One RJ45 port has eight spring contacts. They must be held as a set, so that a machine can load them and the socket body can go on in one push. Datum: port's middle x = 0, panel face y = 0, board top z = 0; mm.

- Contacts' shanks, 0.8 x 0.45, stand upright and seat at z 2.2. Row y 17.4: x 3.57, 0.51, -2.55. Row y 18.7: x ±1.53. Row y 20.0: x 2.55, -0.51, -3.57. Above their seats the legs must flex freely.
- Socket body: underside z 2.5; pocket 12.6 x 8.2 from y 13.6, open below. It has ledges at z 12.7 in front (x ±5.2) and z 11.5 behind (x 0).
- A plug lifts the body, with up to 20 N at the front ledges; it may rise about 0.1.
- Ports are 15.9 apart.
- Withstand wave soldering underneath.
- 360,000 a year.

Holding contacts and holding the body down are the two jobs. A moulding in PBT-GF30 V0 does both: it stands the solder heat and keeps its grip.

The floor is 2.2 thick. Its eight holes are 0.72 wide, so each 0.8 shank bites 0.04 a side. Above it a trough 8.8 wide leaves the legs free. A flange 14 wide and 2.5 high carries the body on the board.

Three snap arms rise from the block. The rear one is 3 wide and 0.9 thick, with its barb 7.5 above its root. Two front arms, 1.6 x 1.2, stand beside the contacts and catch with 0.05 of play; they hold the body against the plug's lift. At full 0.5 deflection both kinds strain about 1.2 %.

The front barbs bear over about 0.4 x 1.6 each: 20 N gives 16 MPa. The flange stops short of them and is notched under the rear barb, so mould blades can form all three undersides without a slide.

The part in FreeCAD (millimetres):

```python
"""Contact carrier. Holds a port's eight contacts, and snaps into the housing, which stands on its flange."""

from math import radians, tan

import FreeCAD as App
import Part
from FreeCAD import Vector

DRAFT, PLAY = 0.5, 0.1  # of all mouldings on the board: degrees, and the room on each side of a fit
JACK_Z = (2.5, 15.7)
POCKET_Y = 13.6
SPRING_BAY_W = 8.8
JACK_WALL = 1.2
CORING = [(6.6, 11, 3), (1.4, 19.8, 11.8)]  # width, length and depth, between the ports
SPRING_T = 0.45
CONTACT_PITCH = 1.02
ROOT_W = 0.8
SPRINGS = {  # pins, sidestep at the crossing, end of the ramp, fall from there, row of the tails, and degrees of preload
    "Short contact": ((2, 5, 8), CONTACT_PITCH, 11, 1.2, 17.4, 4),
    "Middle contact": ((3, 6), 0, 11.6, 0, 18.7, 6),
    "Long contact": ((1, 4, 7), -CONTACT_PITCH, 15.7, 0, 20, 8.5)}
PIN_X = {n: (4.5 - n) * CONTACT_PITCH for n in range(1, 9)}
TAILS_AT = {n: (PIN_X[n] + step, row) for pins, step, _, _, row, _ in SPRINGS.values() for n in pins}
SEAT_Z, GRIP = 2.2, 0.04  # a spring's ears seat on the carrier; its shank bites so far on each side
CARRIER, CARRIER_FLANGE, CARRIER_Y = (12.4, 8, 4.1), 14, POCKET_Y + PLAY
CARRIER_BACK = CARRIER_Y + CARRIER[1]
HOOK, BARB = (3, 0.9, 7.5), (0.5, 1.5)  # the carrier's snap arm, and its barb's reach and height
HOOK_WAY = HOOK[0] + 1
BARB_Z = CARRIER[2] + HOOK[2]
FRONT_HOOK, FRONT_HOOK_X = (1.6, 1.2), (-5.2, 5.2)  # two more arms, beside the springs, hold the housing down against them
FRONT_NOTCH = (2, 1.3, CORING[0][2])
FRONT_BARB_Z = JACK_Z[1] - FRONT_NOTCH[2] + PLAY / 2


def block(width, length, height, y, z=0):
    """A box centred on x = 0, that starts at y and z."""
    return Part.makeBox(width, length, height, Vector(-width / 2, y, z))


def prism(points, direction):
    """The closed outline through the points, extruded."""
    return Part.Face(Part.makePolygon(points + points[:1])).extrude(direction)


def shank_cores():
    """The holes into which the contacts are stitched."""
    width = ROOT_W - 2 * GRIP
    return [
        Part.makeBox(width, SPRING_T, SEAT_Z, Vector(x - width / 2, y - SPRING_T / 2, 0))
        for x, y in TAILS_AT.values()
    ]


def snap_arm(width, thickness, barb_z):
    """Stands on the carrier, with its barb toward +y."""
    root, top = CARRIER[2], barb_z + BARB[1]
    half = width / 2
    half_top = half - (top - root) * tan(radians(DRAFT))
    front = [(-half, root), (half, root), (half_top, top), (-half_top, top)]
    side = [(-thickness, root), (0, root), (0, barb_z), (BARB[0], barb_z), (0, top), (PLAY - thickness, top)]
    return prism([Vector(-width, y, z) for y, z in side], Vector(2 * width, 0, 0)).common(
        prism([Vector(x, -2 * thickness, z) for x, z in front], Vector(0, 4 * thickness, 0))
    )


def barb_cores():
    """The blades that rise under the carrier's front barbs."""
    lean = FRONT_BARB_Z * tan(radians(DRAFT))
    half = FRONT_HOOK[0] / 2 + PLAY
    blade = Part.makeWedge(
        -half, 0, -JACK_WALL, lean - JACK_WALL, lean - half,
        half, FRONT_BARB_Z, JACK_WALL, JACK_WALL - lean, half - lean,
    ).rotated(Vector(0, 0, 0), Vector(1, 0, 0), 90)
    return [blade.translated(Vector(x, CARRIER_Y + lean - JACK_WALL, 0)) for x in FRONT_HOOK_X]


flange = block(CARRIER_FLANGE, CARRIER[1] + BARB[0], JACK_Z[0], CARRIER_Y)
# the contacts' legs spring freely in this trough
trough = block(SPRING_BAY_W, CARRIER[1] - HOOK[1], CARRIER[2], CARRIER_Y, SEAT_Z)
hook_way = block(HOOK_WAY, BARB[0], JACK_Z[0], CARRIER_BACK)

carrier = (
    block(*CARRIER, CARRIER_Y)
    .fuse(flange)
    .cut(trough)
    .cut(hook_way)
    .fuse(snap_arm(*HOOK[:2], BARB_Z).translated(Vector(0, CARRIER_BACK, 0)))
)
front_arm = snap_arm(*FRONT_HOOK, FRONT_BARB_Z).rotated(Vector(0, 0, 0), Vector(0, 0, 1), 180)
for x in FRONT_HOOK_X:
    carrier = carrier.fuse(front_arm.translated(Vector(x, CARRIER_Y, 0)))

result = carrier.removeSplitter().cut(barb_cores()).cut(shank_cores()).removeSplitter()
Part.show(result)
```
